- Holds a vacuum gauge on the cover of a pot and opens it to the chamber.
- The cover is two steel plates, one on the other. Datum: underside of the lower plate. The lower one is 6 mm thick with an 18.5 mm hole, the upper one 5 mm with a 20 mm hole. The joint between them isn't airtight.
- Gauge: 0.17 kg, with a tapered R1/4 thread 13 mm long that seals in the thread. Its square must stay clear of the upper plate, so nothing may stand above that plate.
- Below the cover there is room for 40 mm across and 10 mm down.
- Full vacuum below; resin vapour; 10 to 40 °C.
- Quantity: 300 a year.

Air that creeps in between the plates must not reach the chamber. So one piece runs through both: an 18 mm spigot, 11 mm long, flush with the top. The gauge then seals entirely within this socket, and the joint between the plates stays outside the vacuum.

A flange 23 mm across and 5 mm thick bears on the underside of the lower plate. Its edge takes a weld all round on the vacuum side, which closes the gap round the spigot. The flange also brings the G1/4 thread to 16 mm, longer than the gauge's 13 mm, so the taper tightens before it runs out of thread.

S235 bar welds readily to the plate, and the shape is plain turning. The thread is cut after welding, which could otherwise pull it out of round.

CAD program (build123d, mm):

```python
"""Lid socket. For the gauge: welded under the lid and flush with the top plate, so that no air comes in between the two plates."""

from build123d import *

G14 = 13.16
PLATE = 5
WALL = 6
LID_T = 6
SOCKET_D = 18
SOCKET_FLANGE = 23
BREAK = 0.3
BOSS_D = 24.5
SPOT_D = 22.5
SPOT_DEPTH = 0.5
WALL_SPIGOT = 8
CONE_D = 32
CONE_H = 6
LIGHT_BOSS = 14
VALVE_SPIGOT = LID_T + 3
SOCKETS = {name: [(d / 2 - BREAK, spigot), (d / 2, spigot - BREAK), (d / 2, 0), (flange_d / 2, 0), (flange_d / 2, along - flange), (flange_d / 2 - across, -flange)]
           for name, d, spigot, flange_d, flange, across, along in (
               ("Wall socket", BOSS_D, WALL_SPIGOT, CONE_D, CONE_H, 7.5, CONE_H - BREAK),
               ("Light socket", SOCKET_D, WALL, BOSS_D, LIGHT_BOSS, BREAK, BREAK),
               ("Lid socket", SOCKET_D, LID_T + PLATE, SOCKET_FLANGE, PLATE, BREAK, BREAK),
               ("Valve socket", SOCKET_D, VALVE_SPIGOT, SOCKET_FLANGE, PLATE, BREAK, BREAK))}


def section(points):
    """Half the section of a round piece, from (radius, z) corners."""
    with BuildSketch(Plane.XZ) as half:
        Polygon(*points, align=None)
    return half.sketch


def solid_section(outline):
    return section([(0, outline[0][1]), *outline, (0, outline[-1][1])])


name = "Lid socket"
bore = G14
spot_z = None

with BuildPart() as socket:
    revolve(solid_section(SOCKETS[name]))
    Hole(bore / 2)
    if spot_z:
        with Locations((0, 0, spot_z)):
            Cylinder(SPOT_D / 2, 2 * SPOT_DEPTH, mode=Mode.SUBTRACT)

result = socket.part
```
